If a robot's turret runs away, a sliding steel tab 30 mm high travels along the base's flat deck and must be stopped once by a sacrificial piece that takes about 7 kJ in 90 mm and never pushes back with more than 110 kN. The piece lies on the deck with its rear end against a cast lug; the tab meets its front end 140 mm ahead of that lug, and the deck has an M8 thread on the line of push, 15 mm ahead of the lug. It lives under a cover with some damp, is replaced after a crash, and 600 are needed a year.

Energy over stroke sets the force: 7 kJ / 90 mm is 78 kN. A thin-walled box that folds up holds a fairly even force over a long stroke, which a rubber block or a solid bar does not. Mild steel folds without cracking, and paint keeps the damp off it.

I take 40 × 30 mm box section with a 3 mm wall. The 30 mm side matches the tab's height, so the push is central. The usual folding formula, 13 × flow stress × side^⅓ × wall^5⁄3, gives about 77 kN with 300 MPa and a mean side of 32 mm. That still needs a press test.

The tube is sawn to 140 mm and gets two slots through its top and bottom, 9 mm wide and 13 mm long, along the tube, each with its middle 15 mm from an end. The rear one takes an M8 bolt into the deck. The front one weakens the walls near the tab, and with 300 MPa the first peak is near 310 mm² × 300 MPa = 93 kN. The rear one weakens them just as much, so folding may start at either end, and the press test must be done with the tube bolted down against a lug. Mild steel is sold by its least yield, and cold-formed tube can reach 355 MPa, where the peak is already 110 kN. So a piece of each batch of tube is pressed before the rest is used. The piece is the same from either end and cannot be fitted wrongly.

With round holes it would not fit every base: a round 9 mm hole gives the bolt 0.5 mm either way, and a lug left as cast can stand about 2 mm off its place. The slots give 2.5 mm either way. They take no more out of the section than round holes would, and the tube is pushed against the lug before the bolt is tightened. A plain M8 washer, 1.6 mm thick, goes under the bolt's head, which alone would bear on only 2 mm at each side of the slot. An M8 × 40 bolt then still has 8.4 mm of thread in the deck.

The part in OpenSCAD (millimetres):

```openscad
// Crush tube. It lies along X on the deck at z = 0, with the middle of its length at the origin; its rear end, at the lug, is at x = 70.

$fn = 96;
eps = 1;

CLEAR_8 = 9;  // clearance hole for M8

DRAG_T = 30;
CRUSH_W = 40;
CRUSH_WALL = 3;
CRUSH_L = 140;
CRUSH_SLOT_L = 13;  // lets the tube go up to a lug that stands 2 off its place
CRUSH_SLOTS = [CRUSH_L / 2 - 15, 15 - CRUSH_L / 2];  // their middles; the rear one, at +X, takes the bolt; both weaken the walls alike

module outline(wall = 0) {
    radius = 2 * CRUSH_WALL - wall;
    offset(r = radius)
        square([CRUSH_W - 2 * (wall + radius), DRAG_T - 2 * (wall + radius)], center = true);
}

// A slot with round ends, along X.
module slot(w, l) {
    hull()
        for (side = [-1, 1])
            translate([side * (l - w) / 2, 0])
                circle(d = w);
}

module crush_tube() {
    difference() {
        translate([0, 0, DRAG_T / 2])
            rotate([90, 0, 90])
                linear_extrude(CRUSH_L, center = true)
                    difference() {
                        outline();
                        outline(CRUSH_WALL);
                    }

        for (x = CRUSH_SLOTS)
            translate([x, 0, -eps])
                linear_extrude(DRAG_T + 2 * eps)
                    slot(CLEAR_8, CRUSH_SLOT_L);
    }
}

crush_tube();
```
